Behind the mouth of a floor robot's roller guard, a rubber scraper 1.0 mm thick has to be held along its whole length, and changed when it is worn. The guard has a flat bed for this, 144.8 mm long; measured from the bed's end and forward from its rear edge, pilot holes for 2.2 mm screws (heads 4.2 × 1.83) lie at 10, 50, 95 and 135 mm, 3.4 forward, and the rubber lies on the bed from 5.7 forward, past the ends of two wires that it must also keep in at 48.5 and 96.5 mm, 7.9 forward. A bead along the rubber's rear edge, 0.8 high, sits in a groove of the bed, 0.9 deep, and 12.4 forward the rubber turns down toward the floor. The guard's skids run 3.5 mm below the bed, and nothing but the rubber may reach lower; two finger latches that owners tend to overlook lie behind the strip, at 29.7 and 115.2. It is wiped by grit and water; 60,000 a year.

The rubber should be pinched evenly, so the strip has a step. Its rear part bears on the guard, and its front part stays 0.85 mm off the bed. Tightening the screws then squeezes the 1.0 mm rubber by 0.15 and no more, however hard they are turned. The same pinch closes the holes of the wires, which lie 1.5 mm along from the two middle screws.

The pinch isn't even, though. Rubber of about 4 MPa, squeezed 15% over a width of 5 mm, pushes back with 3 N per mm of length. Over the 45 mm between the middle screws that would bow the strip (ABS of 2200 MPa, 16 mm⁴) by 3 × 45⁴ / (384 × 2200 × 16) = 0.9 mm. So it gives way by the 0.15 there, and merely lies against the rubber. Between the screws the bead holds the rubber: it can't leave its groove unless the strip gives way by another 0.8 mm.

I mould it in ABS, 144.2 mm long, 3 mm thick at the rear and 2.15 over the rubber. The rear edge is bevelled on the outside, so it slides over carpet.

The screws bear on 1.4 mm of plastic. That leaves 1.6 mm for the 1.83 mm heads, which stand about 0.2 proud, and more on the bevelled side, but remain above the skids. Sinking them fully would have left too little under the heads.

Two small triangles, 0.3 mm deep, point to the latches and cost nothing in the mould.

The part in build123d (millimetres):

```python
"""Clamp strip, drawn where it sits in the robot: z is the height above the floor, and forward is -y.

The guard's bed is at z = 7, above the strip; its end is at x = -71.2 and its rear edge at y = 56.9.
"""

from build123d import *

DRAFT = 0.7
SMALL = dict(d=2.2, length=6.5, head=4.2, high=1.83, pilot=1.75, clear=2.6, boss=5.2)
SEAT = 1.4  # plastic under a sunk head
ROLLER_X = 1.3
MOUTH = (-71.2, 73.6, 8.4, 43.5)
GUARD_Z = 4
STRIP_Z = 7
GUARD_LATCHES = (-41.5, 44)
STRIP_SCREWS = [(ROLLER_X + x, 53.5) for x in (-62.5, -22.5, 22.5, 62.5)]
STRIP_END = 56.7


def poly(*corners):
    """A closed outline; a third number rounds that corner."""
    with BuildSketch(mode=Mode.PRIVATE) as sketch:
        Polygon(*[c[:2] for c in corners], align=None)
        for x, y, r in (c for c in corners if len(c) > 2 and c[2]):
            fillet(sketch.vertices().sort_by_distance((x, y, 0))[0], r)
    return sketch.face()


def disc(d, x=0, y=0):
    return Pos(x, y) * Face(Wire.make_circle(d / 2))


def discs(d, places):
    return [disc(d, *place[:2]) for place in places]


def block(sketch, z0, z1, draft=DRAFT):
    """The sketch extruded from z0 to z1, narrowing by the draft."""
    way = (0, 0, 1 if z1 > z0 else -1)
    body = extrude(Pos(0, 0, z0) * sketch, abs(z1 - z0), dir=way, mode=Mode.PRIVATE).solid()
    walls = [f for f in body.faces() if abs(f.normal_at().Z) < 0.01]
    return body.draft(walls, Plane((0, 0, z0), z_dir=way), draft) if draft else body


def along_x(sketch, x0, x1, draft=0):
    """A sketch in (y, z) extruded along x."""
    return Plane.YZ.location * block(sketch, x0, x1, draft)


def pad(sketches, z0, z1, draft=DRAFT, mode=Mode.ADD):
    add([block(s, z0, z1, draft) for s in (sketches if isinstance(sketches, list) else [sketches])], mode=mode)


def pocket(sketches, z0, z1, draft=DRAFT):
    pad(sketches, z0, z1, draft, Mode.SUBTRACT)


def holes(d, places, z0, z1):
    pocket(discs(d, places), z0, z1, 0)


def strip_section(top):
    return [(45, GUARD_Z), (53.3, GUARD_Z), (STRIP_END, 5.8), (STRIP_END, top)]


with BuildPart() as strip:
    add(along_x(poly(*strip_section(STRIP_Z), (51.4, STRIP_Z), (51.4, STRIP_Z - 0.85), (45, STRIP_Z - 0.85)), MOUTH[0] + 0.3, MOUTH[1] - 0.3))
    holes(4.8, STRIP_SCREWS, 0, STRIP_Z - SEAT)
    holes(SMALL["clear"], STRIP_SCREWS, 0, STRIP_Z)
    pocket([poly((x - 2.6, 47.5), (x + 2.6, 47.5), (x, 51)) for x in GUARD_LATCHES], GUARD_Z, GUARD_Z + 0.3, 0)  # they point to the latches

result = strip.part
```
